- Diagonal member in the welded aluminium cage of a heavy-lift drone. It ties the right side rail to the right roof tube near the tail, and a 1 mm mesh wall is welded along it.
- Datum: its node on the side rail's axis. The rail is 25 mm tube, level, and runs inward toward the tail at 17 degrees to the aircraft's length.
- The other node is on the roof tube's axis: 264 mm toward the tail, 118 mm toward the centre plane and 309 mm up. That tube is also 25 mm, and climbs toward the nose at 51 degrees.
- Worst flight load: the lift of one arm, 490 N upward, taken as if this member carried it alone.
- People grab it to move the aircraft: 300 N sideways at mid-length.
- Both ends are closed by welding. Outdoor use.
- Two a year.

The nodes are 423 mm apart. If the brace alone carried 490 N of lift, its axial force would be 490 x 423 / 309 = 671 N. On the 111 mm2 of a 25 x 1.5 tube that is 6 MPa, so flight doesn't set the size. A hand does: 300 N at the middle gives 32 N m and 52 MPa. I keep 25 mm for that, with a 1.5 mm wall that can still be TIG-welded by hand.

The tube is sawn from 6061-T6 stock, and a 25 mm hole saw cuts each end to the tube that it meets. The rail crosses at 47 degrees and the roof tube at 80, so the two fish mouths differ in angle and in their turn about the axis. I saw the tube to about 415 mm, short of both nodes, so that the tips of the mouths keep a land and don't burn away. A 3 mm hole, 60 mm from the rail node, lets the air out while the second end is welded shut.

The part in FreeCAD (millimetres):

```python
"""Rear right upper brace."""

import math

import FreeCAD as App
import Part
from FreeCAD import Vector

TUBE_D = 25
BRACE_WALL = 1.5
BEAM_D = 40
BEAM_X = 935
BEAM_Z = 590
POST_X = BEAM_X + (BEAM_D - TUBE_D) / 2  # posts stand flush with the beams
SIDE_Y = 143
LEAN = 2
CORNER = {1: 112, -1: 200}  # where the roof meets the posts
SLOPE = {1: 29, -1: 51}
RAIL_KNEES = [(-410, 305), (270, 305), (465, 178)]
APEX_X = {1: 505, -1: -590}  # where the hoop braces meet the side rails
HOOP_HEAD = {1: 375, -1: 140}  # up the roof from its corner
VENT_D, VENT_AT = 3, 60  # lets the air out while a tube is welded shut
EAR_LAND, NOTCH_REACH = 1.8, 45  # of the fish mouths
X = Vector(1, 0, 0)
SIGNS = (1, -1)


def sin(angle):
    return math.sin(math.radians(angle))


def cos(angle):
    return math.cos(math.radians(angle))


def on(side, point):
    """A point or direction of the left side, on the side named."""
    return Vector(point.x, side * point.y, point.z)


def on_frame(x, height):
    return Vector(x, SIDE_Y - height * sin(LEAN), BEAM_Z + height * cos(LEAN))


def on_roof(end, run):
    return on_frame(end * (POST_X - run * cos(SLOPE[end])), CORNER[end] + run * sin(SLOPE[end]))


def roof_way(end):
    return on_roof(end, 1) - on_roof(end, 0)


def rail_way(end):
    way = Vector(*RAIL_KNEES[-1 if end > 0 else 0], 0) - Vector(end * POST_X, SIDE_Y, 0)
    way.normalize()
    return way


def on_rail(x):
    """A point on the left side rail: on its straight middle, or on one of its straight ends."""
    if RAIL_KNEES[0][0] < x < RAIL_KNEES[1][0]:
        return Vector(x, RAIL_KNEES[0][1], BEAM_Z)
    end = 1 if x > 0 else -1
    return Vector(end * POST_X, SIDE_Y, BEAM_Z) + rail_way(end) * ((x - end * POST_X) / rail_way(end).x)


def ear(way, host):
    """How far short of its node a tube is sawn, so that the ears of its fish mouth keep a land."""
    half = min(way.getAngle(host * sign) for sign in SIGNS) / 2
    return round(math.sqrt((TUBE_D / 2) ** 2 - (TUBE_D / 2 - EAR_LAND) ** 2) * math.tan(half), 1)


def fish_mouth(node, host):
    """What the hole saw takes: the host's own diameter, along its axis."""
    return Part.makeCylinder(TUBE_D / 2, 2 * NOTCH_REACH, node - host * NOTCH_REACH, host)


def brace_notches(brace_start, brace_end, start_host, end_host):
    """Both fish mouths as node, way into the tube and host axis, with the brace along X from its first node."""
    span = brace_end - brace_start
    x_dir = span * (1 / span.Length)
    z_dir = x_dir.cross(start_host)
    z_dir.normalize()
    y_dir = z_dir.cross(x_dir)
    hosts = []
    for host in (start_host, end_host):
        local = Vector(host.dot(x_dir), host.dot(y_dir), host.dot(z_dir))
        local.normalize()
        hosts.append(local)
    return [(Vector(0, 0, 0), X, hosts[0]), (X * span.Length, X * -1, hosts[1])]


def upper_brace(end, side):
    return [on(side, v) for v in (on_rail(APEX_X[end]), on_roof(end, HOOP_HEAD[end]), rail_way(end), roof_way(end))]


notches = brace_notches(*upper_brace(-1, -1))
start, end = [node.x + way.x * ear(way, host) for node, way, host in notches]

tube = Part.makeCylinder(TUBE_D / 2, end - start).cut(Part.makeCylinder(TUBE_D / 2 - BRACE_WALL, end - start))
tube.Placement = App.Placement(Vector(start, 0, 0), App.Rotation(Vector(1, 1, 1), 120))  # along X
for node, way, host in notches:
    tube = tube.cut(fish_mouth(node, host))
tube = tube.cut(Part.makeCylinder(VENT_D / 2, TUBE_D, Vector(VENT_AT, 0, 0)))

result = tube.removeSplitter()
Part.show(result)
```
